A robot's metal foot needs a shoe-like cover without sharp edges. Datum: floor point under the ankle; x sideways, y back, z up, in mm.

- Foot frame: plate ±43 wide, y −168 to 70, top at z 26. A ridge ±32 wide rises on it from y −106 to z 54 at y −64, and runs level to the front lug. Behind that lug it is only z 38 high, to y 26, and ends on the plate at y 38.
- Front lug: ±48.5 wide, y −46 to −21, up to z 96. Rear lug: ±13 wide, y 21 to 35, up to z 94.
- The cover goes on from above, over both lugs, before the ankle is fitted.
- Holes for 2.9 mm plastic screws from below, through the plate: (±22, −151), (±22, 48); they reach 3.5 above it.
- The ankle's fork swings down to z 54 within y ±14.
- It must never touch the floor; the sole carries the weight.
- 80 a year, left and right alike.

A shoe form with a rolled toe, hollow and instep has no flat side to cut it from, so it is printed in tough resin and lacquered. The top wall is 2 mm.

It is 104 mm wide at most and runs from y −180 to 79, so it meets an obstacle before the frame does. Its lower edge ends 3 mm above the floor. Inside, it fits round the plate with 0.3 mm of play, which locates it; the four screws only hold it down. They bite into 8 mm posts under the skin and leave the outside plain. With the brief's reach of 3.5 mm, over 2 mm would be point: about one turn of full thread would hold, and it strips easily. So the screws are 2.9 x 9.5, which fit the same holes in the plate. They reach 6.5 mm into the posts, where over three turns hold; the pilot holes are 8 mm deep, and the posts at least 10 mm high.

The front lug is nearly as wide as the shoe, so its slot would cut the cover in two. Below the plate's top a strip, 2 mm thick (1.2 at its lower edge) and 21 mm high, runs past the lug on each side and joins toe and heel. The rear lug has a slot of its own. The edges of both slots and the cover's lower edge come square from the printer, which the brief forbids: they are sanded to a radius of 0.5 mm before the lacquer goes on. The strips' lower edges, 1.2 mm thick, have room for that on both sides. The model shows the cover as printed, before this handwork. Behind the instep the top drops to 52 mm and less, under the ankle's fork.

The model, in CadQuery:

```python
"""Foot cover. A shoe that is lowered over the frame's lugs."""

import math
import cadquery as cq


def both_halves(half):
    """The corners of an outline that is symmetric about u = 0, from those on its +u side."""
    return [*half, *((-c[0], *c[1:]) for c in reversed(half) if c[0])]


def block(half, y0, y1, z0, z1, r=0):
    """A block from x = -half to half, with round upright edges if r is given."""
    body = cq.Workplane("XY").box(2 * half, y1 - y0, z1 - z0, centered=(True, False, False)).translate((0, y0, z0))
    return body.edges("|Z").fillet(r) if r else body


def evenly(rows, step=20):
    """Rows at even steps, on curves that pass through the given ones and never overshoot them."""
    gaps = [math.hypot(b[0] - a[0], max(abs(v - u) for u, v in zip(a[1:], b[1:]))) for a, b in zip(rows, rows[1:])]
    rates = [[(v - u) / h for u, v in zip(a, b)] for a, b, h in zip(rows, rows[1:], gaps)]
    slopes = [rates[0], *([2 * p * q / (p + q) if p * q > 0 else 0 for p, q in zip(a, b)] for a, b in zip(rates, rates[1:])), rates[-1]]
    out, count = [], max(round(sum(gaps) / step), 8)
    for i in range(count + 1):
        s, k = i * sum(gaps) / count, 0
        while k < len(gaps) - 1 and s > gaps[k]:
            s, k = s - gaps[k], k + 1
        t, h = s / gaps[k], gaps[k]
        out.append([(1 + 2 * t) * (1 - t) ** 2 * a + t * (1 - t) ** 2 * h * p + t * t * (3 - 2 * t) * b + t * t * (t - 1) * h * q for a, b, p, q in zip(rows[k], rows[k + 1], slopes[k], slopes[k + 1])])
    return out


def skin(rows, corners, wall=0, step=20):
    """A smooth body along z. corners(row) gives a section's points anticlockwise, as points of one closed curve.
    With wall it is the room inside."""
    rows = evenly(rows, step)
    levels, rings, wires = [r[0] for r in rows], [[cq.Vector(*p) for p in corners(*r[1:])] for r in rows], []
    for k, (z, ring) in enumerate(zip(levels, rings)):
        if wall:
            below, above = max(k - 1, 0), min(k + 1, len(rows) - 1)
            moved = []
            for i, p in enumerate(ring):
                normals = [cq.Vector(d.y, -d.x).normalized() for d in (p - ring[i - 1], ring[(i + 1) % len(ring)] - p)]
                out = (normals[0] + normals[1]).normalized()
                lean = (rings[below][i] - rings[above][i]).dot(out) / (levels[above] - levels[below])
                moved.append(p - out * (wall * math.hypot(1, lean)))
            ring, z = moved, z - (k == 0) + (k == len(rows) - 1)
        ring = [cq.Vector(p.x, p.y, z) for p in ring]
        edge = cq.Edge.makeSpline(ring, periodic=True, parameters=list(range(len(ring) + 1)))
        wires.append(cq.Wire.assembleEdges([edge]))
    return cq.Solid.makeLoft(wires)


LUG_FRONT, LUG_IN, LUG_REAR = -46, 21.1, 35  # front lug from y -46 to -21.1, rear lug from 21.1 to 35
STUD = 9.5
CLEVIS_T = 7.5
FOOT_LUG = 22
SOLE_HALF, TOE, HEEL, SOLE_T = 43, -168, 70, 8
FOOT_DECK = 26
SCREW_D, SCREW_LENGTH, SCREW_GRIP = 2.9, 9.5, 3
FOOT_COVER_SCREWS = [(s * 22, y) for s in (1, -1) for y in (-151, 48)]  # from below, through the plate
FOOT_SKIRT = 3  # the cover ends so far above the floor
FOOT_ROWS = [
    (-180, 43, 43, 13, 27), (-177, 47, 46, 6, 33), (-170, 50, 49, 0, 37), (-158, 51, 50, -3, 39), (-142, 51, 49, -3, 37), (-124, 51, 46, -3, 34), (-104, 51, 43, -3, 40),
    (-82, 51, 42, -3, 53), (-62, 52, 43, -3, 60), (-40, 52, 43, -3, 60), (-14, 52, 42, -3, 52), (20, 51, 42, -3, 46), (50, 50, 42, -3, 43), (68, 44, 38, -2, 38), (76, 35, 31, 2, 32), (79, 26, 24, 9, 25),
]


def foot_body(wall):
    def corners(half, instep, bottom, top):
        level = lambda share: bottom + share * (top - bottom)
        side = [(half - 8, level(0.015)), (half - 2, level(0.13)), (half, level(0.3)), (half - 0.12 * (half - instep), level(0.5)), (instep + 0.3 * (half - instep), level(0.7)), (instep - 2, level(0.88)), (instep - 8, level(0.985))]
        return both_halves([(0, bottom), (0.33 * half, bottom), (0.62 * half, bottom), *side, (0.6 * instep, top), (0.32 * instep, top), (0, top)])

    body = skin([(-y, *sizes) for y, *sizes in reversed(FOOT_ROWS)], corners, wall=wall, step=6)
    return cq.Workplane(obj=body).rotate((0, 0, 0), (1, 0, 0), 90)


ears = FOOT_LUG + 2 * STUD + CLEVIS_T + 0.3
room = (
    block(SOLE_HALF + 0.3, TOE - 0.3, HEEL + 0.3, -10, FOOT_DECK + 0.5)
    .edges("|Z and <Y").fillet(6)
    .edges("|Z and >Y").fillet(22)
)
posts = (
    cq.Workplane("XY", origin=(0, 0, FOOT_DECK))
    .pushPoints(FOOT_COVER_SCREWS)
    .circle(8 / 2)
    .extrude(30 - SCREW_GRIP)
    .intersect(foot_body(1))
)
pilots = (
    cq.Workplane("XY", origin=(0, 0, FOOT_DECK - 0.01))
    .pushPoints(FOOT_COVER_SCREWS)
    .circle(0.8 * SCREW_D / 2)
    .extrude(SCREW_LENGTH + 1.5 - SCREW_GRIP + 0.01)
)

cover = (
    foot_body(0)
    .cut(foot_body(2).intersect(block(60, TOE + 8, HEEL - 8, SOLE_T + 2, 70)))
    .cut(room)
    .cut(block(60, -200, 100, -10, FOOT_SKIRT))
    .union(posts)
)
# for the front lug; a strip stays on each side, below the plate's top
for half, z0, z1 in ((60, 0, FOOT_SKIRT + 2), (ears, 0, 70), (60, FOOT_DECK, 70)):
    cover = cover.cut(block(half, LUG_FRONT - 2, 1 - LUG_IN, z0, z1, 1))
cover = cover.cut(block(13.5, LUG_IN - 1, LUG_REAR + 0.5, FOOT_DECK, 70, 0.5))
cover = cover.cut(pilots)

# As printed: the edges of both slots and the lower edge are sanded to a radius of 0.5 before the lacquer goes on
result = cover
```
